The tilting part of a drone's camera ball hangs between two arms, on a hollow stub shaft at each side. 120 stubs a year.

Distances are outboard from the cradle's side face.
- Cradle: 3 mm sheet with a 16 mm hole, and three M3 threads on a 31 mm circle.
- The arm's inner face is at 6 mm. Its first 2 mm have a 29 mm hole.
- A 6804 ball bearing (20 x 32 x 7) sits from 8 to 15 mm. Its inner ring is pressed on.
- Beyond it, from 15 mm, a ring with a 16 mm bore is glued on. One side has a motor rotor, to 29 mm; the other an encoder, to 23. The same stub should serve both.
- Camera cables pass through the middle, and need 9 mm.
- Load: 3 kg of ball at 10 g, so 150 N a side; 0.9 N m of peak torque.
- The ball's shell leaves a 40.3 mm opening round the stub.

150 N hardly stresses a 20 mm shaft, so fits and concentricity govern. Every seat lies on one axis, and the stub is turned from 7075 bar in two chuckings. Only the three 3.4 mm screw holes are drilled afterwards, in a jig.

A 15.96 mm spigot, 3 mm long, centres it in the cradle's sheet. The 40 mm flange is 3 mm thick, and leaves 3 to the arm. A 23.5 mm shoulder then passes through the arm's 29 mm hole and sets the bearing at 8 mm. It is narrow enough to touch the inner ring only. The journal is 20.01 mm, for a light press.

Beyond the bearing the stub steps down to 15.96 mm, so rotor or encoder slides on with room for glue. It is long enough for the motor, and the encoder simply uses less of it. A 10 mm bore runs right through for the cables.

The part in FreeCAD (millimetres):

```python
"""Trunnion."""

import math
import FreeCAD as App
import Part
from FreeCAD import Vector

CLEAR = {3: 3.4, 4: 4.5, 5: 5.5, 6: 6.6}  # clearance holes


def sin(a):
    return math.sin(math.radians(a))


def cos(a):
    return math.cos(math.radians(a))


def circle_of(r, count, first=0):
    return [(r * cos(first + 360 * k / count), r * sin(first + 360 * k / count)) for k in range(count)]


def turned(profile):
    """Revolves (radius, z) points about Z."""
    points = [Vector(r, 0, z) for r, z in profile]
    face = Part.Face(Part.makePolygon(points + points[:1]))
    return face.revolve(Vector(0, 0, 0), Vector(0, 0, 1), 360)


def through(d, points, thickness):
    return [Part.makeCylinder(d / 2, thickness, Vector(x, y, 0)) for x, y in points]


BEARING = (20, 32, 7)
JOURNAL = BEARING[0] + 0.01
TRUNNION_SCREWS = circle_of(15.5, 3, 90)
TRUNNION = [(5, -3), (7.6, -3), (7.98, -2.6), (7.98, 0), (20, 0), (20, 3), (11.75, 3), (11.75, 8), (JOURNAL / 2, 8), (JOURNAL / 2, 14.6), (9.6, 15),
            (7.98, 15), (7.98, 28.5), (7.5, 29), (5, 29)]

trunnion = turned(TRUNNION)
trunnion = trunnion.cut(through(CLEAR[3], TRUNNION_SCREWS, 3))

result = trunnion
Part.show(result)
```
